Below the ankle housing of a prosthetic foot, the spring blade comes out bare. A cover should continue the housing's outline over the first 15 mm and keep stones out of the gap.

The datum is the leg's axis at the housing's underside, x toward the toes.

- Housing outline to match: rear at x = −33, 46 mm wide; widest at x = −14.5, 51 mm.
- A backing plate closes the housing's rear: x = −33 to −28.3, 43 mm wide, its lower end level with the underside.
- Blade at the top: x = −27.1 to −16.5, 41 mm wide.
- Blade 9 mm down: x = −25.9 to −16.3, 42 mm wide at the rear and 43 mm at the front.
- Blade 15 mm down: x = −24.5 to −15.3, 44 mm wide at the rear and 46 mm at the front, and wider below.
- It goes on over the blade's upper end, 41 × 11 mm, before the housing is fitted.
- The blade flexes at every step. The cover carries no load.
- Salt water must drain; −40 to 40 °C.
- 600 a year, from a simple two-part mould.

The cover has to stretch once and then flex with the blade, so it is injection moulded in TPU.

Its opening follows the blade, except at the lower rear edge: there it runs almost straight down, so that the mould's core can draw, and stands 1.5 mm off. At the waist, 9 mm down, it is only 9.7 mm deep, so it stretches 1.3 mm to pass the 11 mm end and then closes round the thinner blade. The blade's flare, at the front 1 mm wider than the opening's lower edge, stops it from below and the housing from above, so it needs no fastener.

The rear wall is solid and almost 6 mm thick, like the front, which cools slowly and sinks. A pocket of 2.2 × 38 mm, 6 mm deep, would thin it from the top face, where the backing plate would hide it. But it would hold water, even with three 1.4 mm holes from its floor to the sloping rear face.

Such holes would not drain it. Surface tension across a 1.4 mm hole can hold up 4 × 0.073 N/m ÷ (1025 kg/m³ × 9.81 m/s² × 0.0014 m) = 21 mm of salt water, and still some 14 mm at the hole's wider, slanting mouth. Pocket and hole together would be only 12 mm high. Steps would shake some water out, but the rest would stay. Nor would the pocket cure the sinking: about 5 mm of solid TPU would be left under its floor, and the front wall, 5.6 to 6 mm thick at the top, would be as thick as before.

So the cover has no pocket. The mould is gated into a thick wall, and held under pressure and cooled for 6 mm; at 600 a year the longer cycle costs little, and a shallow sink mark does no harm to a cover that carries no load.

Outside, four sections blend from the housing's outline toward the blade. The front swells 0.4 mm toward its middle, where a V-groove 0.3 mm deep and 0.6 mm wide runs down it.

CAD program (build123d, mm):

```python
"""Collar. The origin is on the leg's axis, 61 mm above the housing's underside; z is up, x toward the toes."""

from build123d import *

FOOT_Z = -61
BACK_X = -33
BACK_W = 46
BACK_R = 2.5
HIP_X = -14.5
HIP_W = 51
COLLAR = [(FOOT_Z, (BACK_X, HIP_X, -10.5), (BACK_W, HIP_W, 45)),
          (-67, (-32.2, -15.5, -11.6), (45.6, 50.4, 45.8)),
          (-72, (-30.2, -16.5, -12.5), (45.4, 49.6, 46.6)),
          (-76, (-27, -17.5, -13.3), (46.6, 48.4, 47.2))]
COLLAR_RIDGE, COLLAR_SEAM, COLLAR_EDGE_R, COLLAR_HIP_R = 0.4, 0.3, 1, 6
COLLAR_WAY = [(FOOT_Z, -27.2, -16.1, 42.8), (-70, -25.9, -16.2, 43.1), (COLLAR[-1][0], -26, -15.2, 45)]  # the walls round it are solid, as a pocket would hold salt water


def mirrored(half):
    return [(x, -y) for x, y in reversed(half)]


def collar_way(sections):
    with BuildPart() as way:
        for z, back, front, width in sections:
            with BuildSketch(Plane.XY.offset(z)), Locations(((back + front) / 2, 0)):
                Rectangle(front - back, width)
        loft(ruled=True)
    return way.part


way = collar_way(COLLAR_WAY)
with BuildPart() as collar:
    for z, xs, widths in COLLAR:
        half = [(xs[-1] + COLLAR_RIDGE, COLLAR_SEAM), *reversed([(x, w / 2) for x, w in zip(xs, widths)])]
        with BuildSketch(Plane.XY.offset(z)):
            with BuildLine():
                FilletPolyline((xs[-1] + COLLAR_RIDGE - COLLAR_SEAM, 0), *half, *mirrored(half),
                               radius=[0, 0, COLLAR_EDGE_R, COLLAR_HIP_R, BACK_R, BACK_R, COLLAR_HIP_R, COLLAR_EDGE_R, 0], close=True)
            make_face()
    loft()
    add(way, mode=Mode.SUBTRACT)

result = collar.part
```
